A vertical thruster and six downward-looking sensors share this level plate inside a flooded underwater hull. Take the thruster's axis as the datum, x aft. Rails 12 mm thick stand at y = ±220, each with a mortise 30.5 × 12.5 mm at x = −33 and M6 screws at x = −98 and 27. The thruster, 186 mm across, stands on top with four M6 bolts on a 173 mm circle at 45°. A duct hangs below from four M5 screws on the same circle at 0°, and its 116 mm spigot passes up through the plate. At y = ±158 the sensors hang from M5 screws at x = −98 and −58, −37 and −13, and 7 and 41. Thrust is 60 N up or down, and everything on the plate weighs about 8 kg. 6 a year, in sea water.

Thrust and weight together are about 140 N over a span of 440 mm, which is 15 N m. Beside the well and its threads about 103 mm of width remains, so a 12 mm plate sees 15,400/(103 × 12²/6) = 6 MPa. Strength would allow less. The rail screws enter the edge, though, and an M6 thread needs 12 mm to keep 3 mm on each side.

I cut the plate by laser from 5052, drill and tap it in a jig, and anodise it. It is 230 × 440 mm, with one tenon 30 mm wide and 11 mm long into each rail to carry the vertical load. The well is 116.6 mm, which leaves the spigot 0.3 mm all round. Thruster and duct share one bolt circle, turned by 45°, so their threads never meet. The sensors get plain 5.5 mm holes, and their screws go in from above.

CAD program (FreeCAD, mm):

```python
"""Fore heave plate. Here x counts aft from the hull's bow, so the thruster's axis stands at x = 618; z = 0 is the plate's underside."""

import math
import FreeCAD as App
import Part
from FreeCAD import Vector

SIDES = (-1, 1)
WELL_X = (618, 1540)
PLATE = 12
SLIP = 0.3
TENON, TENON_LONG = 30, 11
RAIL_IN = 220
HEAVE_PLATE_X = ((505, 735), (1425, 1645))
HEAVE_SCREW_X, HEAVE_TENON_X = ((520, 645), (1502, 1625)), (585, 1545)
BORE = 110
DUCT_WALL = 3
RING_PCD = 173
SENSORS = {  # diameter or depth, length, half the spacing of its two M5 holes
    "Camera": (64, 95, 20), "Lamp": (54, 80, 17), "Laser": (38, 100, 12), "Imager": (64, 90, 36), "Profiler": (80, 138, 55),
    "Keel sonar": (70, 155, 22), "Doppler log": (122, 130, 44), "Inertial unit": (128, 100, 46)}
DOWN_SENSORS = ([(name, x, side * 158) for side in SIDES for name, x in (("Camera", 540), ("Laser", 593), ("Lamp", 642))], [("Profiler", 1533, -150), ("Keel sonar", 1533, 150)])
PITCH = {3: 0.5, 4: 0.7, 5: 0.8, 6: 1, 8: 1.25, 12: 1.5, 16: 1.5, 20: 1.5}
CLEAR = {3: 3.4, 4: 4.5, 5: 5.5, 6: 6.6, 8: 9}
X, Y, Z = Vector(1, 0, 0), Vector(0, 1, 0), Vector(0, 0, 1)


def tapped(at, along, d, thread):
    """A tapped hole, drilled two and a half pitches past its thread."""
    return at, along, d, thread + 2.5 * PITCH[d], thread


def plain(at, along, d, depth):
    return at, along, d, depth, 0


def tap_drill(d):
    return round(d - PITCH[d] + 0.01, 1)


def around(radius, count, start=0, z=0):
    return [App.Rotation(Z, start + 360 * k / count).multVec(Vector(radius, 0, z)) for k in range(count)]


def bore(part, bores):
    """Cuts these holes from the part, each with its thread and drill point."""
    cutters = []
    for at, along, d, depth, thread in bores:
        r = (tap_drill(d) if thread else d) / 2
        mouth = at - along * 2
        cutters.append(Part.makeCylinder(r, depth + 2, mouth, along))
        cutters.append(Part.makeCone(r, 0, 0.6 * r, at + along * depth, along))
        if thread:
            cutters.append(Part.makeCylinder(d / 2, thread + 2, mouth, along))
    return part.cut(cutters)


def edge_taps(places):
    return [tapped(Vector(x, side * RAIL_IN, PLATE / 2), Y * -side, 6, 15) for x in places for side in SIDES]


def sensor_place(x, y):
    """A sensor hangs under its plate, its plug toward the nearer rail."""
    return App.Placement(Vector(x, y, 0), App.Rotation(Z, math.copysign(90, y)))


def sensor_holes(name):
    return [Vector(0, k * SENSORS[name][2], 0) for k in (-1, 1)]


def sensor_bores(rows):
    return [plain(sensor_place(x, y).multVec(p + Z * PLATE), -Z, CLEAR[5], PLATE + 1)
            for name, x, y in rows for p in sensor_holes(name)]


def cross_plate(x0, x1, tenon, bores, well):
    """A plate that lies between the rails, with a tenon into each."""
    plate = Part.makeBox(x1 - x0, 2 * RAIL_IN, PLATE, Vector(x0, -RAIL_IN, 0))
    tenons = Part.makeBox(TENON, 2 * (RAIL_IN + TENON_LONG), PLATE, Vector(tenon - TENON / 2, -RAIL_IN - TENON_LONG, 0))
    plate = plate.fuse(tenons).removeSplitter()
    plate = plate.cut(Part.makeCylinder(BORE / 2 + DUCT_WALL + SLIP, PLATE + 2, Vector(well, 0, -1)))
    return bore(plate, bores).removeSplitter()


def heave_plate_bores(k):
    taps = [tapped(p + X * WELL_X[k], -Z, d, PLATE + 2) for d, start in ((6, 45), (5, 0)) for p in around(RING_PCD / 2, 4, start, PLATE)]
    return taps + edge_taps(HEAVE_SCREW_X[k]) + sensor_bores(DOWN_SENSORS[k])


result = cross_plate(*HEAVE_PLATE_X[0], HEAVE_TENON_X[0], heave_plate_bores(0), WELL_X[0])
Part.show(result)
```
